- Adapter between a servo gearbox and its moving base on a laser cutter. It lets the fitter set the pinion's mesh with a fixed rack. Three drives a machine, 900 a year.
- Datum: the pinion's axis.
- Gearbox, on top: flange 90 square and 8 thick, four M6 x 16 screws on a 100 circle at 45°, spigot 80 h7 and 10 long.
- Base, below: flat aluminium, 20 thick, with a hole of only 66 for the pinion. It can be tapped M8 (heads 17 wide).
- The pinion must move at least 3 toward and away from the rack, then stay put.
- Room: 57 toward the rack, 78 each way along it.
- Tooth load: the motor's peak of 7.2 N m, through 10:1 at 97% on a radius of 25.5, gives 2740 N along the rack. 1060 N pushes the pinion away, and 970 N acts along its axis.
- Dust and some oil.

The gearbox needs an exact register and the mesh needs movement, so the plate has a fixed side and a sliding one. It is S235, 100 x 148 x 12, laser-cut from bright plate.

The centre is bored 80 H7 for the spigot, in the same set-up as the four M6 threads. Thickness matters: the spigot is 10 long and the base's hole only 66, so a plate under 10 would leave the gearbox standing on its spigot. At 12 there is 2 to spare, and the screws get 8 of thread.

Four slots, 15 x 9, point across the rack and give an M8 screw 3.5 each way. They sit 58 from the axis along the rack, where the screw heads clear the gearbox flange by 4.5 and stay within reach of a key.

Friction under the four screws holds the setting. Both faces are seats, so the plate is blackened, not painted.

The part in build123d (millimetres):

```python
"""Motor plate."""

import math
from build123d import *

REDUCER_BOLTS = 100
REDUCER_REGISTER = 80
MOTOR_PLATE, MOTOR_PLATE_SLOTS = (100, 148, 12), (60, 116)
SIDES = (-1, 1)
CUT = Mode.SUBTRACT


def corners(along, across):
    return [(i * along / 2, j * across / 2) for i in SIDES for j in SIDES]


def circle(d, angles=(45, 135, 225, 315)):
    return [(d / 2 * math.cos(math.radians(a)), d / 2 * math.sin(math.radians(a))) for a in angles]


CLEAR = {3: 3.2, 4: 4.5, 5: 5.5, 6: 6.6, 8: 9, 10: 11}

with BuildPart() as plate:
    with BuildSketch():
        RectangleRounded(*MOTOR_PLATE[:2], 6)
        Circle(REDUCER_REGISTER / 2, mode=CUT)
        with Locations(*circle(REDUCER_BOLTS)):
            Circle(3, mode=CUT)
        with Locations(*corners(*MOTOR_PLATE_SLOTS)):
            SlotOverall(CLEAR[8] + 6, CLEAR[8], mode=CUT)
    extrude(amount=MOTOR_PLATE[2])

result = plate.part
```
